A spraying drone's nose is full of sensors and electronics. This cover keeps off spray, sun and wash water, and goes on last, pushed straight back from the front. Datum: centre plane, at the rear pair of its screws.

- Six M4 screws from the front: at ±182 mm; 104 mm ahead at ±156 mm; and 104 mm ahead at ±92 mm, 51 mm up.
- A radar drum, 110 mm across, stands up through the top, 40 mm ahead. A plate of the same width, 68 to 74 mm up, runs back from it to 69 mm behind the datum and covers most of the gap there.
- Lamps, 54 × 30 mm, look out at ±114 mm, 10 mm up, 165 mm ahead.
- Two camera lenses, 18 mm across, at ±66 mm, 53 mm up.
- Below, cameras up to 106 mm wide hang in the middle, and rod aerials about 10 mm across at ±108 mm, 26 mm ahead.
- The tank's front wall, about 220 mm wide, stands 79 mm behind the datum. The front arms' hinge forks stand from ±138 mm outward, up to 10 mm up, and a 15 mm cable bundle runs out to each arm, 39 mm down.
- Dealers take it off often. 30,000 a year.

The cover slides back past things that are already in place, so whatever sticks out above or below needs a slot that is open to the rear: one in the top for the radar, and three in the floor for the cameras and the two aerials. The radar's slot follows the drum with about 2 mm of gap and has a raised collar round it.

Lamps, lenses and screws all face forward. That gives one direction for everything, so an injection mould that opens fore and aft forms the slots and windows without slides. I use ASA because it keeps its colour and toughness in sunlight. The wall is 2 mm, with edges rounded to 9 mm.

Four screws sit at the bottom of moulded wells, where a driver reaches them from the front. The rear two go through ears 2.5 mm thick. All six holes are 5 mm for M4 screws, which takes up the shell's shrinkage and the spread of the sensors' positions.

The model, in CadQuery:

```python
"""Nose cover, in the whole drone's coordinates: X forward, Y left, Z up. The brief's datum lies at X = 384, Z = 523."""

import math
import cadquery as cq

RADAR_X = 424
LAMP_Y, LAMP_Z, STEREO_Y, STEREO_Z, NOSE_SCREW = 114, 533, 66, 576, (488, 92, 574)
NOSE_RIM_X, NOSE_TAIL_X, NOSE_SEAM_X, NOSE_STEP, NOSE_EAR_T, NOSE_HOLE = 384, 257, 497, 0.5, 2.5, 5
NOSE_SIDE_SCREWS = [(488, 156, 523), (NOSE_RIM_X, 182, 523)]  # outboard of the lamp, and on the rim
X = cq.Vector(1, 0, 0)


def block(origin, along, length, width, radius, depth, draft):
    """A block with round corners, length in Y and width in Z, narrowing by the draft as it goes along X."""
    return (
        cq.Workplane(cq.Plane(origin, (0, 1, 0), along))
        .sketch().rect(length, width).vertices().fillet(radius).finalize()
        .extrude(depth, taper=draft)
    )


def cone(origin, along, d, length, draft=0):
    r = d / 2 - length * math.tan(math.radians(draft))
    if draft:
        return cq.Workplane(obj=cq.Solid.makeCone(d / 2, r, length, cq.Vector(*origin), along))
    return cq.Workplane(obj=cq.Solid.makeCylinder(r, length, cq.Vector(*origin), along))


def behind(point, normal, inset=0):
    """All that lies behind a plane, the plane first moved in by the inset."""
    normal = cq.Vector(*normal).normalized()
    return cq.Workplane(cq.Plane(cq.Vector(*point) - normal * inset, normal=normal)).rect(9000, 9000).extrude(-9000)


def faceted(facets, edge, inset=0, both=True):
    """A convex body behind flat facets (a point and the outward normal), its edges rounded; both: mirrored in Y."""
    body = cq.Workplane().box(4000, 4000, 4000)
    for p, n in facets:
        for s in (1, -1) if both and n[1] else (1,):
            body = body.intersect(behind((p[0], s * p[1], p[2]), (n[0], s * n[1], n[2]), edge))
    shells = body.solids().shell(edge - inset).shells().vals()
    outer = max(shells, key=lambda shell: shell.Area())
    return cq.Workplane(obj=cq.Solid.makeSolid(outer))


NOSE_WALL, NOSE_EDGE = 2, 9
NOSE = [((230, 0, 0), (-1, 0, 0)), ((420, 0, 597), (0.04, 0, 1)), ((500, 0, 586), (0.45, 0, 1)), ((564, 0, 545), (1, 0, -0.05)), ((562, 0, 532), (1, 0, -0.48)),
        ((500, 0, 412), (0.04, 0, -1)), ((260, 188, 0), (0.09, 1, 0)), ((548, 118, 526), (1, 0.36, 0)), ((516, 160, 520), (0.8, 1, -0.08)),
        ((400, 150, 598), (0.1, 1, 0.7)), ((450, 168, 490), (0.1, 1, -0.36)), ((524, 118, 480), (1, 0.36, -0.46)), ((500, 130, 580), (0.5, 0.55, 1))]
NOSE_CHEEK = [((300, 0, 0), (-1, 0, 0)), ((0, 0, 536), (0.05, 0, 1)), ((500, 0, 398), (0.04, 0, -1)), ((546, 105, 500), (1, 0.3, -0.26)),
              ((500, 66, 440), (0.3, -1, -0.1)), ((500, 146, 440), (0.14, 1, -0.24))]
NOSE_HOOD = [((300, 0, 0), (-1, 0, 0)), ((450, 180, 499), (0.05, 0.2, 1)), ((450, 180, 460), (0.05, 0.1, -1)), ((450, 190, 0), (0.06, 1, 0)), ((0, 110, 0), (0, -1, 0)), ((462, 180, 0), (1, 0.5, 0))]
NOSE_TOE = [((470, 0, 0), (-1, 0, 0)), ((530, 110, 424), (0.5, 0.15, 1)), ((500, 0, 401), (0.04, 0, -1)), ((531, 110, 412), (1, 0.3, -0.26)), ((530, 88, 0), (0.2, -1, 0)), ((524, 128, 0), (0.14, 1, 0))]
NOSE_WELLS = [(x, s * y, z) for x, y, z in (NOSE_SCREW, NOSE_SIDE_SCREWS[0]) for s in (1, -1)]
NOSE_EARS = [(x, s * y, z) for x, y, z in NOSE_SIDE_SCREWS[1:] for s in (1, -1)]


def slot(front, rear_half, front_half, radius, y=0):
    """A slot from X = 200 forward, its two front corners round."""
    points = [(200, y - rear_half), (front, y - front_half), (front, y + front_half), (200, y + rear_half)]
    return cq.Sketch().polygon([*points, points[0]]).vertices(">X").fillet(radius).reset()


def radar_slot(grow):
    return slot(RADAR_X + 57 + grow, 68 + grow, 54 + grow, 55 + grow)


def nose_body(inset):
    """The hull steps in at the face's seam; on it stand the radar's collar and, each side, cheek, cable hood, toe, lamp rim and lens hood."""
    rear = faceted(NOSE, NOSE_EDGE, inset - NOSE_STEP).intersect(behind((NOSE_SEAM_X, 0, 0), (1, 0, 0)))
    hull = faceted(NOSE, NOSE_EDGE, inset).union(rear)
    rim = block((505, LAMP_Y, LAMP_Z), X, 72 - 2 * inset, 48 - 2 * inset, 20 - inset, 70, 2)
    rim = rim.intersect(behind((551.5, LAMP_Y, 0), (1, 0.36, 0), inset))
    for shape in (
        faceted(NOSE_CHEEK, 7, inset, both=False),
        faceted(NOSE_HOOD, 7, inset, both=False),
        faceted(NOSE_TOE, 4, inset, both=False),
        rim,
        cone((470, STEREO_Y, STEREO_Z), X, 33 - 2 * inset, 55 - inset, 3),
    ):
        hull = hull.union(shape.mirror("XZ", union=True))
    collar = cq.Workplane().placeSketch(
        *[radar_slot(grow - 1.3 * inset).moved(cq.Location((0, 0, z))) for grow, z in ((18, 584), (2.2, 606))]
    ).loft(ruled=True)
    return hull.union(collar)


def nose_reliefs():
    """Open to the rear: round the forks and the tank, the radar, the lower cameras and the aerials."""
    forks = (
        cq.Workplane("XZ")
        .polyline([(200, 380), (NOSE_RIM_X, 380), (NOSE_RIM_X, 536), (NOSE_TAIL_X - 6, 558), (NOSE_TAIL_X + 8, 620), (200, 620)])
        .close()
        .extrude(220, both=True)
        .edges(cq.selectors.NearestToPointSelector((NOSE_RIM_X, 0, 536)))
        .fillet(10)
    )
    top = cq.Workplane("XY", origin=(0, 0, 575))
    bottom = cq.Workplane("XY", origin=(0, 0, 380))
    tank = top.polyline([(200, -166), (270, -148), (312, -112), (312, 112), (270, 148), (200, 166)]).close().extrude(55)
    return [
        forks,
        tank,
        top.placeSketch(radar_slot(0)).extrude(55),
        bottom.placeSketch(slot(506, 71, 55, 10)).extrude(48),
        *[bottom.placeSketch(slot(419, 13, 9, 8, s * 108)).extrude(40) for s in (1, -1)],
    ]


def nose_windows():
    """Open to the front: lamps, stereo lenses, the slots in the toes and the screws' wells."""
    windows = [
        cq.Workplane("XY", origin=spot)
        .polyline([(-1, 0), (-1, NOSE_HOLE / 2), (NOSE_EAR_T, NOSE_HOLE / 2), (NOSE_EAR_T, 4.4), (80, 5.2), (80, 0)])
        .close()
        .revolve(360, (0, 0, 0), (1, 0, 0))
        for spot in NOSE_WELLS
    ]
    windows += [cone(spot, X, NOSE_HOLE, NOSE_EAR_T) for spot in NOSE_EARS]
    for s in (1, -1):
        windows += [
            block((570, s * LAMP_Y, LAMP_Z), -X, 60, 36, 14, 38, 3),
            cone((570, s * STEREO_Y, STEREO_Z), -X, 26, 50, 3),
            block((545, s * 108, 412), -X, 28, 7, 2.5, 27, 2),
        ]
    return windows


cover = nose_body(0)
for x, y, z in NOSE_EARS:
    cover = cover.union(block((x, y - math.copysign(4, y), z), X, 18, 10, 4.9, NOSE_EAR_T, 2))
cover = cover.cut(nose_body(NOSE_WALL))
for relief in nose_reliefs():
    cover = cover.cut(relief)
skin = faceted(NOSE, NOSE_EDGE, NOSE_WALL / 2)
for spot in NOSE_WELLS:
    cover = cover.union(cone(spot, X, 12, 80, -0.8).intersect(skin))
for window in nose_windows():
    cover = cover.cut(window)

result = cover
```
